Seals two leads where they leave a metal hood on a motor; other parts take their pull. Datum: x = 0 at the hood's front face, going inward; z = 0 on the flat surface under the hood.

- Leads: 5 mm round, at y = ±4.5 mm, z = 5 mm. They are threaded through before assembly.
- Hood: notch open at the bottom, 16.5 mm wide at the foot, 8.6 mm high, upper corners R2.5. Each side leans in by 2°. The front wall is 1.5 mm thick at the foot and about 1.6 mm at the notch's top.
- Behind the wall the room is 18.6 mm wide at the foot and 10 mm high, and its sides lean in by 2° too. A rib starts at x = 3 at the foot and leans 2° forward; rubber may touch it.
- A flat gasket, 0.8 mm thick when squeezed, starts at x = 1.
- The surface underneath runs on 2 mm in front of the hood.
- Up to 115 °C, dust and splashes.
- 20,000 a year.

Silicone stands the 115 °C and stays soft, and a closed mould with two core pins forms the whole piece.

Sealing comes from squeeze. The holes are 4.4 mm for 5 mm leads, so the rubber is stretched by about 14 %. The neck is 0.2 mm wider and higher than the notch. Screwing the hood down presses the neck onto the leads and the surface below.

A 19 x 10 mm nose outside and a 1 mm rim inside keep the neck in the wall, which is all the holding it needs. The nose stands out 1.5 mm, so it still rests on the surface in front. From x = 1 the underside is stepped up by 0.8 mm to lie on the gasket, and this closes the corner where the two seals meet.

CAD program (FreeCAD, mm):

```python
"""Lead grommet. x = 0 is the front of the hood."""

import math
import FreeCAD as App
import Part
from FreeCAD import Vector

HOOD_LONG = 21
HOOD_HIGH = 12
HOOD_EDGE = 0.5
HOOD_WALL = 2
HOOD_ROOM_WIDE = 18.6
GASKET_LONG = 19
GASKET_ROOM = 0.8
NOSE_OUT, NOSE_WIDE, NOSE_HIGH, NOSE_RADIUS = 1.5, 19, 10, 3
NECK_WIDE, NECK_HIGH, NECK_LONG, GROMMET_RIM, GROMMET_OVER = 16.5, 8.6, 1.7, 1, 0.2
LEAD_SPACING = 9
LEAD_HIGH = 5
LEAD_PLACES = [-LEAD_SPACING / 2, LEAD_SPACING / 2]
GROMMET_HOLE = 4.4  # free size: leads and hood squeeze the rubber by 12 %
DRAFT = 2


def lean(length, angle):
    return length * math.tan(math.radians(angle))


def arch(x, wide, high, radius, foot=0):
    """An outline across the hood at x: drafted sides and round upper corners."""
    slope = lean(high - foot, DRAFT)
    center_y = wide / 2 - slope - lean(radius, (90 - DRAFT) / 2)
    center_z = high - radius

    def on_corner(side, angle):
        a = math.radians(angle)
        return Vector(x, side * (center_y + radius * math.cos(a)), center_z + radius * math.sin(a))

    middle = (90 + DRAFT) / 2
    foot_left, foot_right = Vector(x, -wide / 2, foot), Vector(x, wide / 2, foot)
    right_low, right_mid, right_top = [on_corner(1, a) for a in (DRAFT, middle, 90)]
    left_low, left_mid, left_top = [on_corner(-1, a) for a in (DRAFT, middle, 90)]
    outline = [
        Part.LineSegment(foot_left, foot_right),
        Part.LineSegment(foot_right, right_low),
        Part.Arc(right_low, right_mid, right_top),
        Part.LineSegment(right_top, left_top),
        Part.Arc(left_top, left_mid, left_low),
        Part.LineSegment(left_low, foot_left),
    ]
    return Part.Face(Part.Wire([line.toShape() for line in outline]))


roof = HOOD_HIGH - HOOD_WALL
nose = arch(-NOSE_OUT, NOSE_WIDE, NOSE_HIGH, NOSE_RADIUS).extrude(Vector(NOSE_OUT, 0, 0))
front_edges = [e for e in nose.Edges if abs(e.CenterOfMass.x + NOSE_OUT) < 0.001 and e.CenterOfMass.z > 1]
nose = nose.makeFillet(HOOD_EDGE, front_edges)

# it only seals: the neck is squeezed in the hood's notch, and the rim keeps it there
neck = arch(0, NECK_WIDE + GROMMET_OVER, NECK_HIGH + GROMMET_OVER, 2.5).extrude(Vector(NECK_LONG, 0, 0))
rim = arch(NECK_LONG, HOOD_ROOM_WIDE - 2 * GROMMET_OVER, roof - GROMMET_OVER, 1.5).extrude(Vector(GROMMET_RIM, 0, 0))
grommet = nose.fuse(neck).fuse(rim).removeSplitter()

step = Part.makeBox(GASKET_LONG, NOSE_WIDE, GASKET_ROOM,
                    Vector((HOOD_LONG - GASKET_LONG) / 2, -NOSE_WIDE / 2, 0))
grommet = grommet.cut(step)  # step over the gasket

for y in LEAD_PLACES:
    hole = Part.makeCylinder(GROMMET_HOLE / 2, NOSE_OUT + NECK_LONG + GROMMET_RIM + 2,
                             Vector(-NOSE_OUT - 1, y, LEAD_HIGH), Vector(1, 0, 0))
    grommet = grommet.cut(hole)

result = grommet.removeSplitter()
Part.show(result)
```
